This is the top face of the robot's removable cover. A lamp column stands up through it, and it holds a touch screen and a speaker.

Datum: the middle of the top face, y to the rear. The cover's four steel walls end in a flat rim, 324 × 504 mm outside and 18 wide, on which your part lies. Six M4 screws go down through part and rim, at x ±154 and y −133, 14 and 180.

The column's axis is at y 20. Its cap, 190 across, must pass when the cover is lifted off; a soft collar of 192 then fills the opening. The screen's glass, 165 × 98, lies flush at y −158, and its case behind is 177 × 110, with a gasket on the step. The speaker sits at y 205. Its sealing rim is 50 outside and 44 inside. Six M4 × 10 weld studs on the underside of your part hold both: four at x ±104, y −196 and −120 for the screen's bracket, and two at x ±32, y 205 for the speaker.

It is sprayed, wiped and lit by UV lamps. Yearly need: 300.

A flat blank does it: the walls below already bring the bevel and the rim, so nothing is left to fold. I use 1.5 mm DC01, laser cut. It is spot welded to the steel rim and powder coated with the cover, which stands up to wiping and UV better than bare plastic. The six studs are bought parts and not in the program; they are welded on before coating, and their threads are masked.

The outline is 324 × 504 mm, flush with the rim. The column's opening is 194, which passes the 190 cap with 2 a side and leaves 1 round the collar.

The screen's opening is 166 × 99. The glass has 0.5 all round, and a step of 5.5 remains for the gasket on the case. Between the two openings a web of 31.5 is left, wide enough for the gasket and a seal round the collar.

The speaker gets 37 holes of 2.5 in three rings about a centre hole. The outermost reach 19.25 from the centre, inside the speaker's 22 mm sealing radius. The six screw holes are 5 mm, for some play.

CAD program (build123d, mm):

```python
"""Deck."""

from build123d import *

WIDTH, LENGTH = 360, 540
SKIN = 1.5
BEVEL = 18
DECK_HOLE = 5
DECK_SCREW_X, DECK_SCREW_YS = 154, (-133, 14, 180)
DECK_SCREWS = [(side * DECK_SCREW_X, y) for side in (1, -1) for y in DECK_SCREW_YS]
SCREEN, SCREEN_Y = (165, 98), -158
SPEAKER_Y, GRILLE_HOLE, GRILLE_PITCH, GRILLE_RINGS = 205, 2.5, 6, 3
DECK_OPENING = 194  # it passes the cap, and a white silicone collar fills it flush round column and holders
TOWER_Y = 20

with BuildPart() as deck:
    with BuildSketch():
        RectangleRounded(WIDTH - 2 * BEVEL, LENGTH - 2 * BEVEL, 1)
        with Locations((0, TOWER_Y)):
            Circle(DECK_OPENING / 2, mode=Mode.SUBTRACT)
        with Locations((0, SCREEN_Y)):
            RectangleRounded(SCREEN[0] + 1, SCREEN[1] + 1, 2.5, mode=Mode.SUBTRACT)
        with Locations(*DECK_SCREWS):
            Circle(DECK_HOLE / 2, mode=Mode.SUBTRACT)
        with Locations((0, SPEAKER_Y)):
            Circle(GRILLE_HOLE / 2, mode=Mode.SUBTRACT)
            for k in range(1, GRILLE_RINGS + 1):
                with PolarLocations(k * GRILLE_PITCH, 6 * k):
                    Circle(GRILLE_HOLE / 2, mode=Mode.SUBTRACT)
    extrude(amount=-SKIN)

result = deck.part
```
